Inside a camera drone, the backup battery lies on a flat deck and must not shift when the aircraft banks.

- Battery: 104 x 35 x 29 mm, 240 g, on a foam pad 2 mm thick.
- Two straps, 16 mm wide, go round battery and deck. They stand 28 mm either side of the battery's middle, and pass through the deck close to its long sides.
- Deck: 2 mm thick, with two 3.2 mm holes on the battery's cross centre line, 22 mm either side of the middle. M3 x 6 screws come up from below.
- The battery's leads leave one end at half its height, and must not rub.
- Banking to 30° pushes the battery sideways with 1.2 N.
- The hull is dry and warmer than the outside air, which reaches 40 °C.
- 150 are needed a year.

The straps hold the battery down, so this part only has to keep it in place against 1.2 N. A shallow tray does that. It is printed in ASA, flat on its floor and without supports, and 150 a year don't pay for a mould.

The inside is 104.6 x 35.6 mm, which leaves 0.3 mm a side. Walls of 1.6 mm rise to 9 mm. The battery's half height lies at 1.5 + 2 + 14.5 = 18 mm, so the leads pass well above the wall.

Four gaps in the long walls, each 20 mm wide, let the straps run straight down beside the battery. Round lugs in the middle of both long sides stand over the deck's holes. Each has a 4 mm bore, 6 mm deep from below, for a melted-in M3 insert. The screws enter from under the deck.

CAD program (CadQuery, mm):

```python
"""Battery cradle."""

import cadquery as cq

BATTERY = (104, 35, 29)
STRAP_X = 28
STRAP = (16, 1)
CRADLE_FLOOR, CRADLE_WALL, CRADLE_HEIGHT, CRADLE_LUG_Y = 1.5, 1.6, 9, 22

# Locates the battery on its pad
length, width = BATTERY[0] + 0.6, BATTERY[1] + 0.6
lugs = [(0, CRADLE_LUG_Y), (0, -CRADLE_LUG_Y)]

cradle = (
    cq.Workplane("XY")
    .rect(length + 2 * CRADLE_WALL, width + 2 * CRADLE_WALL)
    .extrude(CRADLE_HEIGHT)
    .edges("|Z")
    .fillet(2)
)
cradle = cradle.union(cq.Workplane("XY").pushPoints(lugs).circle(4).extrude(CRADLE_HEIGHT))

gaps = (  # gaps for the straps
    cq.Workplane("XY")
    .rarray(2 * STRAP_X, BATTERY[1] + 3.8, 2, 2)
    .rect(STRAP[0] + 4, 4)
    .extrude(CRADLE_HEIGHT)
)
pocket = (
    cq.Workplane("XY", origin=(0, 0, CRADLE_FLOOR))
    .rect(length, width)
    .extrude(CRADLE_HEIGHT - CRADLE_FLOOR)
)
holes = cq.Workplane("XY").pushPoints(lugs).circle(4 / 2).extrude(6)

result = cradle.cut(gaps).cut(pocket).cut(holes)
```
